Inside the upright housing of a robot's head, this piece joins two guide blocks and a drive belt to a tool carrier outside the housing's front cover. Take the blocks' top plane, the housing's centre line and the height midway between the blocks as datum: the blocks take M4 screws 9 and 35 mm to the right, at heights ±16 and ±42; the belt grip takes M4 screws 16.5 mm to the left, at heights ±7; the carrier seats 23 mm forward, with holes for M4 screws 47 mm to each side at heights -59, -37, -15 and 7, of which those at -37 and 7 get screws. The cover's edges end 40 mm from the centre line and 9.4 mm forward, 10 mm buffers on the centre line, 4 mm forward, must stop the piece with the datum 59 mm above the lower one and 50 mm below the upper, the moving load is 73 N with 5 kg of it acting 87 mm forward, the belt pulls up to 125 N, and 300 a year are needed.

The carrier sits outside a cover and the blocks sit inside, so the load has to go round the cover's edges. I mill one piece from 6061-T6: a flat plate with two posts, with no joint between blocks and carrier.

The plate is 8 mm thick, which passes 1.4 mm under the cover's edge. The M4 heads are sunk 4.5 mm and leave 3.5 mm under them. The posts are 10 mm wide and stand from 42 to 52 mm off centre, 2 mm clear of the cover. They are 88 mm tall, enough for all four rows of threads, each 11 mm deep.

The lowest carrier holes pull the posts down to -70 mm, past the point where the lower buffer must act. A notch 26 mm wide therefore runs up to -59 mm, and the buffer meets its floor. The upper end is flat at 50 mm and meets the other buffer directly.

CAD program (CadQuery, mm):

```python
"""Z saddle. Its posts come forward past both edges of the front cover. The origin is the brief's datum; x points up, y to the left and z forward."""

import cadquery as cq

PITCH = {3: 0.5, 4: 0.7, 5: 0.8, 6: 1, 8: 1.25, 10: 1}  # M10 is a fine thread
CORE = {3: 2.5, 4: 3.3, 5: 4.2, 6: 5, 8: 6.8}
CLEAR = {3: 3.4, 4: 4.5, 5: 5.5, 6: 6.6, 8: 9}
HEAD_BORE = {3: 6, 4: 7.5, 5: 9, 6: 10.5, 8: 14}


def grid(firsts, seconds):
    return [(a, b) for a in firsts for b in seconds]


def pair(half, middle=0):
    return (middle - half, middle + half)


def row(count, step, middle=0):
    return [middle + (k - (count - 1) / 2) * step for k in range(count)]


def shifted(pattern, a, b=0):
    return [(p + a, q + b) for p, q in pattern]


GRIP_TOP_HOLES = grid(pair(7), [4.5])
FLAG_REACH = 24
OVERTRAVEL = 4
BUFFER_L = 15
GUIDE_15 = dict(rail=(15, 12.5), block=(24, 34, 57), holes=(26, 26), screw=4, sunk=5.3, pitch=60)  # EG15


def block_holes(guide, middles=((0, 0),)):
    along, across = guide["holes"]
    return [p for u, v in middles for p in grid(pair(along / 2, u), pair(across / 2, v))]


Z_TRAVEL, Z_POSE, Z_UP = 100, 170, 8
Z_RAIL_V = -22
Z_BLOCKS = grid(pair(29), [Z_RAIL_V])
Z_KIT = dict(v=12, motor=260, idler=23, grip=0, switch=Z_POSE + Z_UP + FLAG_REACH)
Z_SADDLE_L, Z_SADDLE_W, Z_SADDLE_T, Z_POST_H, Z_POST_W = 100, 80, 8, 23, 10
Z_PLATE_U = -26
Z_PLATE_L = 88
Z_PLATE_HOLES = grid(row(4, 22), pair(47))
Z_NOTCH_W = 26
Z_NOTCH_U = BUFFER_L - (Z_POSE + Z_UP - Z_TRAVEL - OVERTRAVEL)

Z_GRIP_HOLES = shifted(GRIP_TOP_HOLES, Z_KIT["grip"], Z_KIT["v"])

post = Z_PLATE_HOLES[-1][1]
(low, high), tip = pair(Z_PLATE_L / 2, Z_PLATE_U), post + Z_POST_W / 2
# half of the outline; the third number at a corner is its radius
half = [(Z_NOTCH_U, Z_NOTCH_W / 2, 6), (low, Z_NOTCH_W / 2, 1), (low, tip, 1), (high, tip, 1), (high, Z_SADDLE_W / 2, 6), (Z_SADDLE_L / 2, Z_SADDLE_W / 2, 2)]
corners = half + [(u, -v, r) for u, v, r in reversed(half)]

saddle = cq.Workplane("XY").polyline([(u, v) for u, v, r in corners]).close().extrude(Z_SADDLE_T)
for u, v, r in corners:
    saddle = saddle.edges(cq.selectors.NearestToPointSelector((u, v, Z_SADDLE_T / 2))).fillet(r)

saddle = (
    saddle.faces(">Z")
    .workplane(origin=(0, 0, 0))
    .pushPoints(block_holes(GUIDE_15, Z_BLOCKS) + Z_GRIP_HOLES)
    .cboreHole(CLEAR[4], HEAD_BORE[4], 4.5)
)

posts = (
    cq.Workplane("XY", origin=(Z_PLATE_U, 0, Z_SADDLE_T))
    .pushPoints(grid([0], pair(post)))
    .rect(Z_PLATE_L, Z_POST_W)
    .extrude(Z_POST_H - Z_SADDLE_T)
    .edges("|Z")
    .fillet(1)
)

# Blind threads, with the tap drill's hole two pitches deeper.
result = (
    saddle.union(posts)
    .faces(">Z")
    .workplane(origin=(0, 0, 0))
    .pushPoints(shifted(Z_PLATE_HOLES, Z_PLATE_U))
    .cboreHole(CORE[4], 4, 11, 11 + 2 * PITCH[4])
)
```
